Body of an air-driven half-turn actuator, used in dry, dusty cells. Datum: centre of the underside, X lengthwise, Z up. Sizes in mm.
- Two rack pistons, sealed at 38 diameter, run along X at Y ±32, Z 22.5, under 7 bar.
- Air crosses from end to end near Y ±51, Z 5.5 to 7.5.
- Pinion on Z: 39 over its teeth, Z 12 to 34; foot bearing 28 outside, Z 4 to 11.
- Hub above it: boss 39, from Z 37; flange 85, from Z 43.5.
- Bearing retainer seats at Z 46.5: spigot 99.98 x 2.8; M5 on a 109 circle at 0, 72, 108, 180, 252, 288°. Its shim rests at Z 43.5.
- End plates at X ±92: M5 at (Y, Z) ±51.5, 39; 0, 39.5; ±7, 13; 4 mm dowels ±11, 40.5; 1 mm gasket. The +X one, the port plate, has air channels 3 wide in its inner face, which the gasket rings too: (Y, Z) -15, 5.5 to 12, 5.5 to 20, 11.5; and -18, 32 to 10.5, 32.
- Bottom cover 46 x 2.8: M3 at ±17.5, ±5.5.
- Gantry: M10 at X ±36, ±66; 8 mm dowels ±51.
- Switches on +Y: M3 at X ±32.5, ±46.5, Z 13.5.
- 400 a year.

Both bores and both air passages run straight from end to end, so one extruded section of 6061-T6 carries them all; at 400 a year that saves boring them from solid. The section is 117 x 46.5 mm. Walls round the 6 mm passages are about 3.5 mm, as is the floor under the bores, and the 26 mm web between the bores takes the gantry's M10 threads.

The pinion pocket, 41 mm wide, and the stepped seat for hub and retainer are milled from above. The 90 mm recess under the hub leaves 1.7 mm over each bore: 0.7 MPa x 19 / 1.7 is about 8 MPa, which is low. Two 4 mm holes in its floor let setting pins hold the racks while the pinion goes in.

Each end has a recess 0.8 mm deep for the 1 mm gasket. The plates seat on metal, so the squeeze is 0.2 mm however hard the screws are tightened. The gasket's own thickness error adds to that or takes from it, so its sheet must be within 0.1 mm. The bores are finished smooth for the seals.

CAD program (FreeCAD, mm):

```python
"""Housing."""

import math
import FreeCAD as App
import Part
from FreeCAD import Vector

PITCH = {2.5: 0.45, 3: 0.5, 5: 0.8, 6: 1, 10: 1.5}
DRILL_POINT = 0.3  # height of a 118 degree point per diameter
LEAD_IN = 0.5
EDGE_BREAK = 0.3  # on cut edges that a hand meets
HOUSING_L, HOUSING_W, HOUSING_H = 184, 117, 46.5
TOP_CHAMFER, FOOT_CHAMFER = 3, 1
BORE_D, BORE_Y, BORE_Z = 38, 32, 22.5
PASSAGE_D, PASSAGE_Y, PASSAGE_Z = 6, 52, 6.5  # extruded air passages from end to end, with even walls
POCKET_D, POCKET_Z = 41, 11  # room for the pinion
RELIEF_D, RELIEF_Z = 90, 43.2  # room under the bearing hub
PILOT_D, PILOT_Z = 100, 43.5  # centres the bearing retainer
TIMING_D = 4
TIMING_HOLES = [(0, -BORE_Y), (0, BORE_Y)]
BASE_SCREWS = [(x, 0) for x in (-66, -36, 36, 66)]  # M10 for the machine
BASE_DOWELS = [(-51, 0), (51, 0)]  # 8 H7 for the machine
BASE_THREAD, BASE_DOWEL_D, BASE_DOWEL_DEPTH = 18, 8, 10
BORES = [(-BORE_Y, BORE_Z), (BORE_Y, BORE_Z)]
PASSAGES = [(-PASSAGE_Y, PASSAGE_Z), (PASSAGE_Y, PASSAGE_Z)]
END_X = HOUSING_L / 2
GASKET_RECESS = 0.8
GASKET_LAND = 2
GASKET_PLAY = 0.1
END_SCREWS = [(-51.5, 39), (0, 39.5), (51.5, 39), (-7, 13), (7, 13)]  # all outside the gasket
END_THREAD = 12.5
END_DOWELS = [(-11, 40.5), (11, 40.5)]
END_DOWEL_DEPTH = 6.5
END_DOWEL_TIGHT_D = 3.98
CHANNEL_W = 3
LOW_Z = 5.5
HIGH_Z = 32
LOW_CHANNEL = [(-15, LOW_Z), (12, LOW_Z), (20, 11.5)]  # joins the +Y bore to the -Y passage, by way of a drilling in the port plate
HIGH_CHANNEL = [(-18, HIGH_Z), (10.5, HIGH_Z)]  # joins the -Y bore to the +Y passage, likewise
CHANNELS = [LOW_CHANNEL, HIGH_CHANNEL]
MODULE, TEETH = 1.5, 24
PITCH_R = MODULE * TEETH / 2
TURN = 180
RACK_OFFSET = PITCH_R * math.radians(TURN) / 2
FOOT_BEARING_OD = 28
COVER_D = 46
COVER_SINK = 3
COVER_SCREWS = [(x, y) for x in (-17.5, 17.5) for y in (-5.5, 5.5)]
COVER_THREAD = 6
RING_CIRCLE = 109
RING_THREAD = 10
RING_SCREWS = [(RING_CIRCLE / 2 * math.cos(math.radians(a)), RING_CIRCLE / 2 * math.sin(math.radians(a))) for a in (0, 72, 108, 180, 252, 288)]
SWITCH_SCREW_SPAN = 14
SWITCH_SCREW_Z = 13.5
SWITCH_THREAD = 5.8
SWITCH_REACH, SWITCH_LEAD = 11.8, 0.6  # a switch is on while the magnet on the +Y rack is within reach, which is set to begin 2 degrees before the end of the turn
SWITCH_X = round(RACK_OFFSET + SWITCH_REACH - SWITCH_LEAD, 1)
SWITCH_SCREWS = [(side * SWITCH_X + end * SWITCH_SCREW_SPAN / 2, SWITCH_SCREW_Z) for side in (-1, 1) for end in (-1, 1)]
OUTWARD = {"+X": (1, 0, 0), "-X": (-1, 0, 0), "+Y": (0, 1, 0), "-Y": (0, -1, 0), "+Z": (0, 0, 1), "-Z": (0, 0, -1)}


def spots(side, level, points):
    """Places on the face that looks toward side, at that level, each with the direction into the part; points are in the other two axes, in the order x, y, z."""
    k = "XYZ".index(side[1])
    inward = Vector(*OUTWARD[side]) * -1
    return [(Vector(*p[:k], level, *p[k:]), inward) for p in points]


def lead_in(shape, places, d, lead):
    """Chamfers at the mouths of holes."""
    return shape.cut([Part.makeCone(d / 2 + lead, d / 2, lead, p, inward) for p, inward in places])


def bore(shape, places, d, depth, lead=0):
    """Flat-bottomed holes, with a chamfer at the mouth."""
    shape = shape.cut([Part.makeCylinder(d / 2, depth, p, inward) for p, inward in places])
    if lead:
        shape = lead_in(shape, places, d, lead)
    return shape


def drilled(shape, places, d, depth, lead=0):
    """Blind holes that end in the drill's point."""
    shape = bore(shape, places, d, depth, lead)
    return shape.cut([Part.makeCone(d / 2, 0, DRILL_POINT * d, p + inward * depth, inward) for p, inward in places])


def core_depth(d, thread, pitch=None):
    return thread + 1.75 * (pitch or PITCH[d])


def tapped(shape, places, d, thread):
    """Blind threads over their core holes."""
    shape = drilled(shape, places, d - PITCH[d], core_depth(d, thread))
    return bore(shape, places, d, thread)


def housing_corners():
    w = HOUSING_W / 2
    right = [(w - FOOT_CHAMFER, 0), (w, FOOT_CHAMFER), (w, HOUSING_H - TOP_CHAMFER), (w - TOP_CHAMFER, HOUSING_H)]
    return right + [(-y, z) for y, z in reversed(right)]


def channel_outline(margin=0):
    """The port plate's air channels, widened by a margin, as a list of faces."""
    r = CHANNEL_W / 2 + margin
    faces = []
    for run in CHANNELS:
        for start, end in zip(run, run[1:]):
            a, b = Vector(0, *start), Vector(0, *end)
            along = (b - a) * (r / (b - a).Length)
            across = Vector(1, 0, 0).cross(along)
            outline = [
                Part.LineSegment(a + across, b + across),
                Part.Arc(b + across, b + along, b - across),
                Part.LineSegment(b - across, a - across),
                Part.Arc(a - across, a - along, a + across),
            ]
            faces.append(Part.Face(Part.Wire([curve.toShape() for curve in outline])))
    return faces


def air_outline(margin=0):
    """All that holds air between the housing and an end plate, widened by a margin, as a list of faces."""
    faces = channel_outline(margin)
    for points, d in ((BORES, BORE_D + 2 * LEAD_IN), (PASSAGES, PASSAGE_D)):
        for y, z in points:
            faces.append(Part.Face(Part.Wire(Part.makeCircle(d / 2 + margin, Vector(0, y, z), Vector(1, 0, 0)))))
    return faces


corners = [Vector(-END_X, y, z) for y, z in housing_corners()]
housing = Part.Face(Part.makePolygon(corners + corners[:1])).extrude(Vector(HOUSING_L, 0, 0))
end_edges = [e for e in housing.Edges if abs(abs(e.CenterOfMass.x) - END_X) < 1e-4]
housing = housing.makeChamfer(EDGE_BREAK, end_edges)
housing = bore(housing, spots("+X", END_X, BORES), BORE_D, HOUSING_L)
housing = bore(housing, spots("+X", END_X, PASSAGES), PASSAGE_D, HOUSING_L)

for side, way in (("+X", 1), ("-X", -1)):
    rooms = [
        face.translated(Vector(way * END_X, 0, 0)).extrude(Vector(-way * GASKET_RECESS, 0, 0))
        for face in air_outline(GASKET_LAND + GASKET_PLAY)
    ]
    housing = housing.cut(rooms[0].multiFuse(rooms[1:]).removeSplitter())
    housing = lead_in(housing, spots(side, way * (END_X - GASKET_RECESS), BORES), BORE_D, LEAD_IN)
    housing = tapped(housing, spots(side, way * END_X, END_SCREWS), 5, END_THREAD)
    housing = drilled(housing, spots(side, way * END_X, END_DOWELS), END_DOWEL_TIGHT_D, END_DOWEL_DEPTH, 0.3)

top = spots("+Z", HOUSING_H, [(0, 0)])
housing = bore(housing, top, PILOT_D, HOUSING_H - PILOT_Z, 0.3)
housing = bore(housing, top, RELIEF_D, HOUSING_H - RELIEF_Z)
housing = bore(housing, top, POCKET_D, HOUSING_H - POCKET_Z)
housing = bore(housing, spots("+Z", POCKET_Z, [(0, 0)]), FOOT_BEARING_OD, POCKET_Z, LEAD_IN)
housing = bore(housing, spots("+Z", RELIEF_Z, TIMING_HOLES), TIMING_D, RELIEF_Z - BORE_Z)
housing = tapped(housing, spots("+Z", HOUSING_H, RING_SCREWS), 5, RING_THREAD)
housing = bore(housing, spots("-Z", 0, [(0, 0)]), COVER_D + 1, COVER_SINK)
housing = tapped(housing, spots("-Z", COVER_SINK, COVER_SCREWS), 3, COVER_THREAD)
housing = tapped(housing, spots("-Z", 0, BASE_SCREWS), 10, BASE_THREAD)
housing = drilled(housing, spots("-Z", 0, BASE_DOWELS), BASE_DOWEL_D, BASE_DOWEL_DEPTH, LEAD_IN)
housing = tapped(housing, spots("+Y", HOUSING_W / 2, SWITCH_SCREWS), 3, SWITCH_THREAD)

result = housing.removeSplitter()
Part.show(result)
```
